To unlock a SMIF pod, two pins turn the cam in its door by 86°. This hub carries the pins and is driven by a gear motor from below. Pod and motor can both reach 1.7 N·m.

Depths are from the port plane, on which the pod's door lies:
- Recess in the port door: 37 mm across, 6.5 deep
- Ball bearing 12 x 21 x 5: from 7 to 12; its inner ring is 14.9 mm outside
- Motor shaft: 6 mm, with a flat 2.5 mm from the axis, ending at 3

The pins stand opposite each other on a 26.72 mm circle and have shanks of 2.52 x 5 mm. Seen from above, the shaft's flat faces 59° clockwise from one pin.

A fixed 3 mm stop pin stands in the recess at 14.5 mm radius, its top at 3.5. It must end the turn where it lies 47° and 133° clockwise from that same pin. Clean air, ISO class 2; 20 hubs a year.

Turned 303 suits a part that needs a true journal, sits open to clean air and is made 20 times a year.

The head is 36 mm across and turns with 0.5 mm round it. Its top lies 0.2 mm below the port plane, so the pod's door never rests on a moving part. It is 5.8 mm thick, which gives the pins' shanks their full 5 mm in pressed holes of 2.5 mm. Each pin passes on 1.7 / 0.02672 = 64 N.

Below it a 14.5 mm shoulder sits on the bearing's inner ring only, and a 12.01 mm journal presses into the ring. The hole for the motor's shaft goes right through, because its D shape is broached.

A curved groove in the head's underside, 3.4 mm wide and 3 deep, runs over the stop pin. Its ends limit the turn to 86°, so the pins stop at the cam's two positions whatever the motor does. At full torque the stop takes 1.7 / 0.0145 = 117 N.

CAD program (OpenSCAD, mm):

```openscad
// Latch hub.

$fn = 96;

LATCH_CIRCLE = 26.72;
LATCH_REST = 16;
LATCH_TURN = 86;
TABLE_TURN = 90;
PORT_PLANE = 162;
DOOR_T = 19;
LATCH_HUB_D = 36;
LATCH_HUB_SUNK = 0.2;
LATCH_HEAD_T = 5.8;
LATCH_BEARING_Z = 150;
LATCH_PIN_HOLE = 2.5;
LATCH_ANGLE = LATCH_REST + LATCH_TURN + TABLE_TURN;
LATCH_STOP_R = 14.5;
LATCH_STOP_D = 3;
LATCH_STOP_PLAY = 0.2;
LATCH_STOP_ANGLE = LATCH_ANGLE - 90 - LATCH_TURN / 2;
LATCH_SHAFT_D = 6;
LATCH_SHAFT_FLAT = 2.5;
FLAG_ANGLE = LATCH_TURN / 2 - 90;

head = -LATCH_HUB_SUNK - LATCH_HEAD_T;
slack = LATCH_STOP_PLAY / LATCH_STOP_R * 180 / PI;
foot = LATCH_BEARING_Z - 0.5 - PORT_PLANE;
rim = 0.4;
eps = 0.01;

function polar(r, a) = r * [cos(a), sin(a)];

// An arc's points, without its last one, so that arcs can be chained.
function arc(centre, r, a0, a1, n) =
    [for (i = [0 : n - 1]) centre + polar(r, a0 + (a1 - a0) * i / n)];

// A slot along an arc about the origin, with round ends.
module slot_arc(r, a0, a1, width) {
    w = width / 2;
    polygon(concat(
        arc([0, 0], r + w, a0, a1, 48),
        arc(polar(r, a1), w, a1, a1 + 180, 48),
        arc([0, 0], r - w, a1, a0, 48),
        arc(polar(r, a0), w, a0 + 180, a0 + 360, 48)
    ));
}

// The hole for the latch motor's D shaft.
module latch_socket() {
    difference() {
        circle(d = LATCH_SHAFT_D + 0.02);
        rotate(FLAG_ANGLE)
            translate([-LATCH_SHAFT_D, -LATCH_SHAFT_D])
                square([LATCH_SHAFT_D - LATCH_SHAFT_FLAT - 0.01, 2 * LATCH_SHAFT_D]);
    }
}

// The turned piece, with the outer edges of its two ends chamfered.
module blank() {
    rotate_extrude()
        polygon([
            [0, foot],
            [12.01 / 2 - rim, foot],
            [12.01 / 2, foot + rim],
            [12.01 / 2, head - 1],
            [14.5 / 2, head - 1],
            [14.5 / 2, head],
            [LATCH_HUB_D / 2, head],
            [LATCH_HUB_D / 2, -LATCH_HUB_SUNK - rim],
            [LATCH_HUB_D / 2 - rim, -LATCH_HUB_SUNK],
            [0, -LATCH_HUB_SUNK]
        ]);
}

difference() {
    blank();

    translate([0, 0, -DOOR_T])
        linear_extrude(DOOR_T) {
            latch_socket();
            for (a = [0, 180])
                rotate(LATCH_ANGLE + a)
                    translate([LATCH_CIRCLE / 2, 0])
                        circle(d = LATCH_PIN_HOLE);
        }

    // the stop pin ends the turn in this groove
    translate([0, 0, head - eps])
        linear_extrude(3 + eps)
            slot_arc(
                LATCH_STOP_R,
                LATCH_STOP_ANGLE + slack,
                LATCH_STOP_ANGLE + LATCH_TURN - slack,
                LATCH_STOP_D + 2 * LATCH_STOP_PLAY
            );
}
```
